Design the outer wall of a drone's battery bay, 60 a year, for sun and light rain. All heights are from the floor plate, 304 mm across. A ring of 150.5 mm radius lies inside the wall from 148 to 150 mm up; through it the wall must take 110 N of side load from the packs. A dome laps outside the rim, with an inner radius of 153.3 mm at 152.5 mm up. Six 6 mm posts stand on the floor at 132 mm radius, the first 30 degrees from the right-hand side. Two packs, together 152 mm wide, fill the height from 8 to 120 mm within 115 mm of the centre, and slide in from the back. A hatch 202 mm wide covers that way in from 4 to 141 mm up, on M3 screws 38 degrees to each side of the back, 26 and 120 mm up. A sensor's 12 mm stem comes up through the floor 130 mm to the left, seen from the front.

At 60 a year a shell this size doesn't earn an injection tool, so it is vacuum-formed from ASA, which stands sunlight. Forming asks for draft and round corners: the wall leans 3 degrees, from 288 mm across at the floor to 304 at the rim, with a 4 mm corner. The rim ends 152.5 mm up, inside the dome's lap with 1.3 mm to spare.

The wall is 1 mm thick. As a closed round it is stiff against side load: 110 N is small for the 750 mm² or so of section that the door leaves.

The bottom is cut out to 236 mm, so the packs' pads lie on the floor itself. The remaining rim is glued to the floor, and has 7 mm holes for the posts and one of 12.5 mm for the sensor.

The door is 164 mm wide and runs from 7 to 132 mm up. That leaves 6 mm beside the packs and a sill 1 mm below them. Its corners are rounded to 9 mm, where a thin sheet would otherwise tear.

The model, in FreeCAD:

```python
"""Tub."""

import math

import FreeCAD as App
import Part
from FreeCAD import Vector

CLEAR = {2: 2.4, 2.5: 2.9, 3: 3.4, 4: 4.5}
SHEET = 1.5
SEAM_Z, LAP = 467, 4  # the dome's skirt laps over the tub's rim, and sheds rain outside it
DRAFT = 3
FLOOR_Z = 317
FLOOR_TOP = FLOOR_Z + SHEET
TUB_D, TUB_WALL, TUB_CORNER, TUB_OPENING_D = 304, 1, 4, 236
BAY_POST_R, BAY_POSTS, BAY_POST_TURN = 132, 6, 30
BAY_POST_HOLE_D = 7
DOOR_W, DOOR_Z, DOOR_CORNER = 164, (7, 132), 9  # the way in for the packs, at the back, with its sill just below them
HATCH_SCREW_ANGLE = 38
HATCH_SCREW_Z = (26, 120)
SONAR_AT = (-130, 0)
SONAR_STEM = 12


def polar(r, angle):
    return r * math.cos(math.radians(angle)), r * math.sin(math.radians(angle))


def ring_of(pcd, count, start=0):
    return [polar(pcd / 2, start + 360 * k / count) for k in range(count)]


BAY_POST_AT = ring_of(2 * BAY_POST_R, BAY_POSTS, BAY_POST_TURN)
TUB_H = SEAM_Z + LAP - FLOOR_TOP


def tub_r(z, inset=0):
    return TUB_D / 2 - (TUB_H - z) * math.tan(math.radians(DRAFT)) - inset / math.cos(math.radians(DRAFT))


HATCH_SCREWS = [(90 + s * HATCH_SCREW_ANGLE, z) for s in (1, -1) for z in HATCH_SCREW_Z]


def tub_section(inset, past=0):
    """Half the section of the tub's outside, or of a surface that lies inset inside it."""
    top = TUB_H + past
    radius = TUB_CORNER - inset
    corner = Vector(tub_r(inset, inset), 0, inset)
    wall = Vector(math.sin(math.radians(DRAFT)), 0, math.cos(math.radians(DRAFT)))
    setback = radius * math.tan(math.radians((90 - DRAFT) / 2))
    centre = corner + Vector(-setback, 0, radius)
    arc_start = corner - Vector(setback, 0, 0)
    arc_mid = centre + (corner - centre).normalize() * radius
    arc_end = corner + wall * setback
    axis_low, axis_high = Vector(0, 0, inset), Vector(0, 0, top)
    rim = Vector(tub_r(top, inset), 0, top)
    return Part.Face(Part.Wire([
        Part.LineSegment(axis_low, arc_start).toShape(),
        Part.Arc(arc_start, arc_mid, arc_end).toShape(),
        Part.LineSegment(arc_end, rim).toShape(),
        Part.LineSegment(rim, axis_high).toShape(),
        Part.LineSegment(axis_high, axis_low).toShape(),
    ]))


def revolved(section):
    return section.revolve(Vector(0, 0, 0), Vector(0, 0, 1), 360)


def hole(radius, depth, at, axis=Vector(0, 0, 1)):
    """A cutter that reaches depth to each side of a point."""
    return Part.makeCylinder(radius, 2 * depth, at - axis * depth, axis)


door = Part.makeBox(DOOR_W, TUB_D, DOOR_Z[1] - DOOR_Z[0], Vector(-DOOR_W / 2, 0, DOOR_Z[0]))
door = door.makeFillet(DOOR_CORNER, [e for e in door.Edges if abs(e.Length - TUB_D) < 1e-6])

holes = [hole(TUB_OPENING_D / 2, 5, Vector(0, 0, 0))]
for angle, z in HATCH_SCREWS:
    at = Vector(*polar(tub_r(z), angle), z)
    axis = Vector(*polar(math.cos(math.radians(DRAFT)), angle), -math.sin(math.radians(DRAFT)))
    holes.append(hole(CLEAR[3] / 2, 5, at, axis))
for x, y in BAY_POST_AT:
    holes.append(hole(BAY_POST_HOLE_D / 2, 5, Vector(x, y, 0)))
holes.append(hole(SONAR_STEM / 2 + 0.25, 5, Vector(*SONAR_AT, 0)))

tub = revolved(tub_section(0)).cut(revolved(tub_section(TUB_WALL, 1)))
tub = tub.cut(door)
for cutter in holes:
    tub = tub.cut(cutter)

result = tub
Part.show(result)
```
